Three LR44 cells lie in the grip of a toy pistol, and this door keeps children away from them. IEC 62115 applies: it opens only with a tool, its screw stays with it, and the cells' polarity is marked.

Depths are from the grip's outer face; x runs down the grip. The recess goes from x = -16.5 to 19.4, is 15.4 mm wide with 2.5 mm corners, and has a ledge at depth 2.4. The cells' tops are at 2.8. They lie in a row along x, 5.4 mm each, the middle one at x = -1.3, with their plus sides toward the upper end. At the upper end, the grip's wall is 2.6 mm deep, with a free space 10.6 mm wide behind it that reaches 3.2 mm past the recess. Over the same width, the ledge is cut away for the recess's first 3.2 mm.

At x = 15 there is an M2.5 nut at depth 9.4 to 11.4, below a round pocket 7.6 mm wide and 3.6 deep. The screw is 10 mm long, with a head of 5 x 2.1 mm and a shank thinned to 1.9 mm for its first 6 mm. 200,000 a year.

One end hooks in and the other takes the screw, so a single fastener closes the door. It is an ABS moulding, a plate 2.4 mm thick that lies on the ledge flush with the grip, with 0.15 mm of play all round.

At the upper end a tongue, 10 mm wide and 1.5 thick, steps down and reaches 2.2 mm behind the grip's wall. The door is tilted in, tongue first, and swung shut.

At x = 15 the head sinks into a 5.4 mm pocket, 2.2 mm deep. A boss below it keeps a floor of 1.4 mm. The hole in that floor is 2.15 mm wide: more than the 1.9 mm shank, less than the M2.5 thread, so the screw stays in the door. It leaves the nut after 2.8 mm and has 4.6 mm of free travel, so it can be undone fully.

Plus, cell outline and minus are sunk 0.25 mm into the outer face. IEC 62115 also wants the cells' voltage at the compartment, which these marks alone would miss: "1.5 V", 2 mm high, is sunk as deep between the minus and the screw. It reads across the door, as the minus does; set along the door, it would have the minus before it like another 1.

The model, in FreeCAD:

```python
"""Battery door. Drawn with its face on z = 0."""

import math
import FreeCAD as App
import Part
from FreeCAD import Vector

DRAFT = math.tan(math.radians(1))
PLAY = 0.2
WALL = 2
RELIEF = 0.6
BUTTON_H = 5.4
BAY_X = -1.3
DOOR_FROM = -16.5
DOOR_TO = 19.4
DOOR_W = 15.4
DOOR_T = 2.4
TONGUE_W, TONGUE_T, TONGUE_CATCH, TONGUE_HEEL = 10, 1.5, 2.2, 2.2
DOOR_SCREW_X = 15
DOOR_SCREW_HEAD = (5, 2.1)
DOOR_SEAT, DOOR_BOSS, DOOR_HOLE = 2.2, 3.6, 2.15  # two depths from the door's face, and the hole's diameter; the screw's thread keeps it in the door
MARK_W, MARK_L, MARK_DEPTH = 0.7, 2.8, 0.25  # the cells' polarity, as IEC 62115 asks
VOLTS_X = 8.4  # midway between the minus and the screw's pocket
VOLTS = [  # "1.5 V", which IEC 62115 asks too: each character's outline (across the door, up the grip)
    [(-2.3, -1), (-2, -1), (-2, 1), (-2.3, 1), (-2.7, 0.6), (-2.7, 0.2), (-2.3, 0.6)],
    [(-1.6, -1), (-1.3, -1), (-1.3, -0.7), (-1.6, -0.7)],
    [(-0.9, -1), (0.2, -1), (0.2, 0.25), (-0.6, 0.25), (-0.6, 0.7), (0.2, 0.7), (0.2, 1), (-0.9, 1), (-0.9, -0.05), (-0.1, -0.05), (-0.1, -0.7), (-0.9, -0.7)],
    [(1.7, -1), (2, -1), (2.6, 1), (2.28, 1), (1.85, -0.4), (1.42, 1), (1.1, 1)],
]
TONGUE_TOP = -WALL - RELIEF - 0.1


def prism(points, way):
    """A solid from the closed polygon through points, extruded along way."""
    return Part.Face(Part.makePolygon(points + points[:1])).extrude(way)


def peg(at, diameter, z0, z1, draft):
    """A round pin of that diameter at z0, which narrows toward z1; a negative draft widens it."""
    base, way, height = Vector(*at, z0), Vector(0, 0, z1 - z0), abs(z1 - z0)
    if not draft:
        return Part.makeCylinder(diameter / 2, height, base, way)
    return Part.makeCone(diameter / 2, diameter / 2 - height * draft, height, base, way)


def door_outline(inset, z):
    """The door's rounded outline at height z, moved in by inset."""
    x0, x1, y = DOOR_FROM + inset, DOOR_TO - inset, DOOR_W / 2 - inset
    r = 2.5 - inset
    k = r * (1 - math.sqrt(0.5))  # from a corner's sides to the middle of its arc
    corners = [  # start, middle and end of each arc
        [(x1 - r, -y), (x1 - k, -y + k), (x1, -y + r)],
        [(x1, y - r), (x1 - k, y - k), (x1 - r, y)],
        [(x0 + r, y), (x0 + k, y - k), (x0, y - r)],
        [(x0, -y + r), (x0 + k, -y + k), (x0 + r, -y)],
    ]
    arcs = [[Vector(px, py, z) for px, py in corner] for corner in corners]
    edges = []
    for n, arc in enumerate(arcs):
        edges.append(Part.Arc(*arc).toShape())
        edges.append(Part.LineSegment(arc[2], arcs[(n + 1) % 4][0]).toShape())
    return Part.Wire(edges)


def polarity_marks(z0, z1, step=BUTTON_H):
    """A plus where the first cell's can lies, the outline of a cell, and a minus where the last one's cap lies."""
    def bar(x, y, length, width):
        return Part.makeBox(length, width, z1 - z0, Vector(x - length / 2, y - width / 2, z0))

    plus = bar(BAY_X - step, 0, MARK_L, MARK_W).fuse(bar(BAY_X - step, 0, MARK_W, MARK_L))
    cell = bar(BAY_X - 0.4, 0, 3.2, 8).fuse(bar(BAY_X + 0.4, 0, 3.2, 5))
    cell = cell.cut(bar(BAY_X - 0.4, 0, 3.2 - 2 * MARK_W, 8 - 2 * MARK_W))
    return [plus.removeSplitter(), cell.removeSplitter(), bar(BAY_X + step, 0, MARK_W, MARK_L)]


def voltage_mark(z0, z1):
    """The cells' voltage, with its top toward the door's upper end."""
    return [prism([Vector(VOLTS_X - up, across, z0) for across, up in character], Vector(0, 0, z1 - z0)) for character in VOLTS]


part = Part.makeLoft([door_outline(0.15, -DOOR_T), door_outline(0.15 + DOOR_T * DRAFT, 0)], True, True)
part = part.fuse(peg((DOOR_SCREW_X, 0), DOOR_SCREW_HEAD[0] + 2.2, -DOOR_T, -DOOR_BOSS, DRAFT)).removeSplitter()
part = part.cut(peg((DOOR_SCREW_X, 0), DOOR_SCREW_HEAD[0] + 2 * PLAY, -DOOR_SEAT, 1, -DRAFT))
part = part.cut(peg((DOOR_SCREW_X, 0), DOOR_HOLE, -DOOR_BOSS, 0, 0))

edge, tip, under = DOOR_FROM + 0.15, DOOR_FROM - TONGUE_CATCH, TONGUE_TOP - TONGUE_T
profile = [(edge, -DOOR_T), (edge, TONGUE_TOP), (tip, TONGUE_TOP), (tip, under), (edge + 0.1, under), (edge + TONGUE_HEEL, -DOOR_T)]
tongue = prism([Vector(x, -TONGUE_W / 2, z) for x, z in profile], Vector(0, TONGUE_W, 0))
part = part.fuse(tongue).removeSplitter()

for mark in polarity_marks(-MARK_DEPTH, 1) + voltage_mark(-MARK_DEPTH, 1):
    part = part.cut(mark)

result = part.removeSplitter()
Part.show(result)
```
